One tray carries a prosthetic hand's air unit on a table, within 400 x 300 mm; five a year. Datum: table level under the driver board's centre; x, y, z in mm.

- Driver board: M3 at (±47.5, ±29.5), z 9; sensor M3 at (-28 ±11.55, 24), z 9.
- Computer: M2.5, 58 x 49 pattern round (-106, -4), z 9.
- Pump, 260 g, runs warm: axis along y at x 132, z 25; 42 mm head from y 15 to -17, then 36 mm motor to -74. Clamp screws M3 at x 132 ±27, y -37, z 25.
- Valves: frames 20 x 15, 13 high, centred at (-134, 68 ±25, 11). Clamp M3 at (-134, 68 ±10), z 19.5.
- Manifold, 18 x 25 foot: (-36.5, 119, 8.5), leaning 12 degrees to +x; two M3 from below, 17 apart. Its lowest fitting, a 12 mm hex, is on the -x face, 9 above the foot.
- Relief valve: M3 at (3, 77), z 6.
- Filter: 44 mm foot at (63, 91).
- Stop switch, facing up at (-62, -60, 27), and lamp, facing -y, at (-12, 59, 19): cut-outs 19.2 x 13, panels 0.8 to 3.

These units sit at different heights, so I print one piece with all the seats instead of adding brackets to a flat plate. PETG stands the warmth of the motor better than PLA. It is printed flat on a brim, because a plate 336 x 224 mm tends to warp.

The floor is 3 mm, with a rim 6 mm high and 2 thick that stiffens it. Boards stand on posts with heat-set inserts: 8 mm posts for M3, 6.5 for M2.5. The pump's motor lies in a half-round cradle, 22 mm long, with a 4 mm stop at each end of the pump so that it can't creep.

The valves have shallow beds and the filter a ring 2 mm high. The manifold stands in a leaning seat with a gap for its lowest fitting, and its screw heads are sunk from below.

The switch gets a desk of its own that reaches down to the floor, so a hard press goes into the table. Its panel is 2 mm, inside the snap's range, and its back is open for the leads.

The model, in build123d:

```python
"""Tray. The brief's datum, at table level under the driver board's centre, is at (64, -289, 0) here; the axes run the same way."""

from build123d import *

UP = (Align.CENTER, Align.CENTER, Align.MIN)
DOWN = (Align.CENTER, Align.CENTER, Align.MAX)
PLAY = 0.2  # a side, between printed pieces
SCREW_HOLE = 3.6
SCREW_BORE = 6.5
INSERT_D = 4
INSERT_HOLE_DEPTH = 7
BOSS_D = 9.5
TRAY = [(-104, -328), (-44, -328), (-20, -364), (24, -364), (48, -328), (130, -328), (165, -374), (232, -374), (232, -260), (148, -168), (54, -150), (4, -150), (-28, -182), (-104, -182)]
TRAY_FLOOR, TRAY_RIM, TRAY_WALL, TRAY_CORNER = 3, 6, 2, 10
POST_TOP, POST_D, SMALL_POST_D = 9, 8, 6.5
PAD_ROOM = 2
SMALL_INSERT_D = 3.5
MANIFOLD = Location((27.5, -170, 8.5), (0, 12, 0))
MANIFOLD_W = 18
MANIFOLD_D = 25
MANIFOLD_SCREW_Y = 8.5
MANIFOLD_GRIP = 4
FIT_HEX = 12
TEE_PLACES = [(67, -212), (76, -198)]
RELIEF_Z = 6
FILTER = Pos(127, TEE_PLACES[1][1], TRAY_FLOOR)
FILTER_D = 44
PUMP = Location((196, -274, 25), (-90, 0, 0))
PUMP_HEAD_L = 32
PUMP_MOTOR_D = 36
PUMP_MOTOR_L = 57
PUMP_CLAMP_AT = -52
PUMP_CLAMP_W = 22
PUMP_SCREW_X = 27
PUMP_STOP_Y, PUMP_STOP_T = 14.5, 4
CROSS = Pos(-86, -221, 11)
VALVE_SPAN = 25
VALVE_W = 15
VALVE_H = 13
VALVE_FRAME = 20
VALVES = [CROSS * Pos(0, -VALVE_SPAN, 0), CROSS * Pos(0, VALVE_SPAN, 0) * Rot(180, 0, 0)]
VALVE_BAR_X = 16
VALVE_SCREW_Y = 10
SWITCH = Pos(2, -349, 27)  # it faces up, on a desk that stands free at the tray's front edge
LAMP = Location((52, -230, 19), (90, 0, 0))
DESK_WALL = 2.5
SWITCH_PANEL = 2
SWITCH_L = 21  # rim length, in front of the panel
SWITCH_W = 15  # rim width
SWITCH_CUT_L = 19.2  # cut-out length
SWITCH_CUT_W = 13  # cut-out width
DRIVER = Pos(64, -289, POST_TOP)
DRIVER_L = 104
DRIVER_W = 68
DRIVER_INSET = 4.5
DRIVER_HOLES = [(x * (DRIVER_L / 2 - DRIVER_INSET), y * (DRIVER_W / 2 - DRIVER_INSET)) for x in (-1, 1) for y in (-1, 1)]
SENSOR_AT = (-28, 24)
SENSOR_EAR_SPAN = 23.1
SENSOR_EARS = [(side * SENSOR_EAR_SPAN / 2, 0) for side in (-1, 1)]
COMPUTER = Location((-42, -293, POST_TOP), (0, 0, 180))
COMPUTER_PATTERN = (58, 49)
COMPUTER_HOLES = [(x * COMPUTER_PATTERN[0] / 2, y * COMPUTER_PATTERN[1] / 2) for x in (-1, 1) for y in (-1, 1)]


def standing(place):
    """Upright at that place."""
    return Pos(place.position)


def tray_inserts():
    """The mouths of the tray's M3 inserts: under the driver board and its sensor, the two clamps and the relief valve."""
    return {
        "driver": [DRIVER * Pos(*hole) for hole in DRIVER_HOLES],
        "sensor": [DRIVER * Pos(*SENSOR_AT) * Pos(*ear) for ear in SENSOR_EARS],
        "pump": [standing(PUMP * Pos(x, 0, PUMP_CLAMP_AT)) for x in (-PUMP_SCREW_X, PUMP_SCREW_X)],
        "valves": [CROSS * Pos(VALVE_BAR_X, y, VALVE_H / 2 + PAD_ROOM) for y in (-VALVE_SCREW_Y, VALVE_SCREW_Y)],
        "relief": [Pos(*TEE_PLACES[0], RELIEF_Z)],
    }


mouths = [mouth for group in tray_inserts().values() for mouth in group]
small = [COMPUTER * Pos(*hole) for hole in COMPUTER_HOLES]
with BuildPart() as tray:
    with BuildSketch() as plan:
        Polygon(*TRAY, align=None)
        fillet(plan.vertices(), TRAY_CORNER)
    extrude(amount=TRAY_RIM)
    with BuildSketch(Plane.XY.offset(TRAY_FLOOR)):
        add(plan.sketch)
        offset(amount=-TRAY_WALL)
    extrude(amount=TRAY_RIM, mode=Mode.SUBTRACT)
    with Locations(*mouths):
        Cylinder(POST_D / 2, 30, align=DOWN)
    with Locations(*small):
        Cylinder(SMALL_POST_D / 2, 30, align=DOWN)
    with Locations(MANIFOLD * Pos(0, 0, 2)):  # leaning seat for the manifold
        Box(MANIFOLD_W + 5, MANIFOLD_D + 5, 30, align=DOWN)
    with Locations(MANIFOLD):
        Box(MANIFOLD_W + 2 * PLAY, MANIFOLD_D + 2 * PLAY, 10, align=UP, mode=Mode.SUBTRACT)
        with Locations((-MANIFOLD_W / 2, 0, 0)):  # gap for the lowest fitting
            Box(10, FIT_HEX + 4, 10, align=UP, mode=Mode.SUBTRACT)
        with Locations((0, -MANIFOLD_SCREW_Y, -MANIFOLD_GRIP), (0, MANIFOLD_SCREW_Y, -MANIFOLD_GRIP)):
            Cylinder(SCREW_HOLE / 2, 30, mode=Mode.SUBTRACT)
            Cylinder(SCREW_BORE / 2, 30, align=DOWN, mode=Mode.SUBTRACT)
    with Locations(standing(PUMP * Pos(0, 0, PUMP_CLAMP_AT))):  # cradle for the pump's motor
        Box(2 * PUMP_SCREW_X + BOSS_D, PUMP_CLAMP_W, 30, align=DOWN)
    with Locations(PUMP * Pos(0, -PLAY, PUMP_CLAMP_AT)):
        Cylinder(PUMP_MOTOR_D / 2 + PLAY, 2 * PUMP_CLAMP_W, mode=Mode.SUBTRACT)
    with Locations(*[PUMP * Pos(0, PUMP_STOP_Y, z) for z in (PLAY + PUMP_STOP_T / 2, -PUMP_HEAD_L - PUMP_MOTOR_L - PLAY - PUMP_STOP_T / 2)]):  # a stop at each end of it
        Box(PUMP_MOTOR_D / 2, 30, PUMP_STOP_T, align=(Align.CENTER, Align.MIN, Align.CENTER))
    with Locations(*[standing(valve * Pos(VALVE_BAR_X, 0, 0)) * Pos(0, 0, -VALVE_H / 2) for valve in VALVES]):  # beds for the valves
        with Locations((0, 0, 2)):
            Box(VALVE_FRAME - 4, VALVE_W + 4, 30, align=DOWN)
        Box(VALVE_FRAME, VALVE_W + 2 * PLAY, 10, align=UP, mode=Mode.SUBTRACT)
    with Locations(FILTER):  # ring round the filter's foot
        Cylinder(FILTER_D / 2 + TRAY_WALL, 2, align=UP)
        Cylinder(FILTER_D / 2 + PLAY, 2, align=UP, mode=Mode.SUBTRACT)
    with Locations(LAMP):  # panel for the lamp, with a cheek at each side
        with Locations((0, SWITCH_W / 2 + 2, 0)):
            Box(SWITCH_L + 7, 40, 9, align=(Align.CENTER, Align.MAX, Align.MAX))
        with Locations((0, 0, -SWITCH_PANEL)):
            Box(SWITCH_L + 2, 2 * (LAMP.position.Z - TRAY_FLOOR), 9, align=DOWN, mode=Mode.SUBTRACT)
    with BuildSketch(Plane(SWITCH)):  # desk for the stop switch, open at the back for its leads
        RectangleRounded(SWITCH_L + 2 + 2 * DESK_WALL, SWITCH_W + 2 + 2 * DESK_WALL, DESK_WALL)
    extrude(amount=-SWITCH.position.Z)
    with Locations(SWITCH * Pos(0, DESK_WALL, -SWITCH_PANEL)):
        Box(SWITCH_L + 2, SWITCH_W + 2 + 2 * DESK_WALL, SWITCH.position.Z - SWITCH_PANEL - TRAY_FLOOR, align=DOWN, mode=Mode.SUBTRACT)
    with Locations(LAMP, SWITCH):
        Box(SWITCH_CUT_L + PLAY, SWITCH_CUT_W, 10, mode=Mode.SUBTRACT)
    with Locations(*mouths):
        Cylinder(INSERT_D / 2, INSERT_HOLE_DEPTH, align=DOWN, mode=Mode.SUBTRACT)
    with Locations(*small):
        Cylinder(SMALL_INSERT_D / 2, INSERT_HOLE_DEPTH, align=DOWN, mode=Mode.SUBTRACT)
    split(bisect_by=Plane.XY, keep=Keep.TOP)

result = tray.part
```
